We need a housing for the filter-regulator of an air-worked machine in a dusty workshop. Five a year.

Datum: the regulator's centre, and the outer back face of the housing. The body is 40 x 40 mm and 48 deep, held from behind by two M5 screws 15 above the centre and 15 to each side. Its 26 mm gauge looks out through the back at the centre. Knob (28 diameter, reaching 73 up) and bowl (32 diameter, reaching 77 down, its drain cock 87) lie 30 in front of its seat; knob and drain cock must be reachable with the cover on. Two 6.35 mm tubes leave through the back, 46 to each side, in grommets for 12 mm holes.

On the right, 67.5 from the centre, is a post with a vertical M8 T-slot, 54 in front of the back face. The cover is a folded U, 135 wide and 140.2 high inside, centred 10 below the regulator. It is held above and below by 3.5 mm tapping screws, 45 to each side and 58 from the back face. Expect the odd 50 N knock.

Five boxes a year with many holes suit laser-cut and folded sheet: 1.5 mm DC01, powder coated. The box is a tray, 135 wide, 140 high and 70 deep, open at the front. Its four walls fold up from the back and stop short of each other at the corners, so nothing needs welding.

Knob and drain cock stand out of the box by 13 and 7 mm. Round holes would stop the regulator from going in. Instead, top and bottom walls have bays 64 mm wide that are open to the front, and the unit drops straight in with its elbows on. The bays begin 10 mm from the back, which leaves a strip of each fold to stiffen the back.

The back has the gauge hole at 28 mm, two screw holes and two grommet holes. Two 9 mm holes in the right wall, 90 mm apart, take the post's screws from inside. The cover's screws bite into 2.7 mm pilots in the top and bottom walls.

The model, in FreeCAD:

```python
"""Air box. The origin is the middle of its outer back face, 10 below the regulator's centre; y points up and z to the open front."""

import math
import FreeCAD as App
import Part
from FreeCAD import Vector

LEFT = Vector(-1, 0, 0)
BOTH = (-1, 1)
CLEAR = {"M3": 3.4, "M4": 4.5, "M5": 5.5, "M6": 6.6, "M8": 9, "M10": 11}

BOX_W = 135
BOX_H = 140
BOX_D = 70
SHEET = 1.52
BEND_R = 1.6
BOX_MOUNT_Y = 45
BOX_MOUNT_Z = 54
COVER_SCREW_X = 45
COVER_SCREW_IN = 15
COVER_TOP = BOX_D + BEND_R + SHEET
TAPPING_PILOT = 2.7
BOX_GROMMET = 12
REGULATOR_W = 40
REGULATOR_Y = 10
REGULATOR_SCREWS = [(s * 15, 15) for s in BOTH]
GAUGE_HOLE = 28
BAY_W = 64
BAY_FROM = 10
ELBOW_RISE = 26


def channel_section(width, height, sheet=SHEET, bend=BEND_R):
    """A U of bent sheet that stands on the plane's x axis."""
    outer = width / 2
    inner = outer - sheet
    r = bend + sheet
    flat = outer - r
    mid_out = r * math.sqrt(0.5)
    mid_in = bend * math.sqrt(0.5)

    def line(x1, z1, x2, z2):
        return Part.LineSegment(Vector(x1, 0, z1), Vector(x2, 0, z2)).toShape()

    def arc(x1, z1, x2, z2, x3, z3):
        return Part.Arc(Vector(x1, 0, z1), Vector(x2, 0, z2), Vector(x3, 0, z3)).toShape()

    return Part.Face(Part.Wire([
        line(-outer, height, -outer, r),
        arc(-outer, r, -flat - mid_out, r - mid_out, -flat, 0),
        line(-flat, 0, flat, 0),
        arc(flat, 0, flat + mid_out, r - mid_out, outer, r),
        line(outer, r, outer, height),
        line(outer, height, inner, height),
        line(inner, height, inner, r),
        arc(inner, r, flat + mid_in, r - mid_in, flat, sheet),
        line(flat, sheet, -flat, sheet),
        arc(-flat, sheet, -flat - mid_in, r - mid_in, -inner, r),
        line(-inner, r, -inner, height),
        line(-inner, height, -outer, height),
    ]))


def channel(width, height, half_length):
    section = channel_section(width, height).translated(Vector(0, -half_length, 0))
    return section.extrude(Vector(0, 2 * half_length, 0))


sides = channel(BOX_W, BOX_D, BOX_H / 2 - BEND_R - SHEET)
ends = channel(BOX_H, BOX_D, BOX_W / 2 - BEND_R - SHEET).rotated(Vector(0, 0, 0), Vector(0, 0, 1), 90)
box = sides.fuse(ends).removeSplitter()

box = box.cut(Part.makeBox(BAY_W, BOX_H, BOX_D, Vector(-BAY_W / 2, -BOX_H / 2, BAY_FROM)))

holes = [Part.makeCylinder(GAUGE_HOLE / 2, SHEET, Vector(0, REGULATOR_Y, 0))]
holes += [Part.makeCylinder(CLEAR["M5"] / 2, SHEET, Vector(x, REGULATOR_Y + y, 0)) for x, y in REGULATOR_SCREWS]
holes += [Part.makeCylinder(BOX_GROMMET / 2, SHEET, Vector(s * (REGULATOR_W / 2 + ELBOW_RISE), REGULATOR_Y, 0))
          for s in BOTH]
holes += [Part.makeCylinder(CLEAR["M8"] / 2, SHEET, Vector(BOX_W / 2, s * BOX_MOUNT_Y, BOX_MOUNT_Z), LEFT)
          for s in BOTH]
holes += [Part.makeCylinder(TAPPING_PILOT / 2, SHEET,
                            Vector(s * COVER_SCREW_X, t * BOX_H / 2, COVER_TOP - COVER_SCREW_IN), Vector(0, -t, 0))
          for s in BOTH for t in BOTH]
box = box.cut(holes).removeSplitter()

result = box
Part.show(result)
```
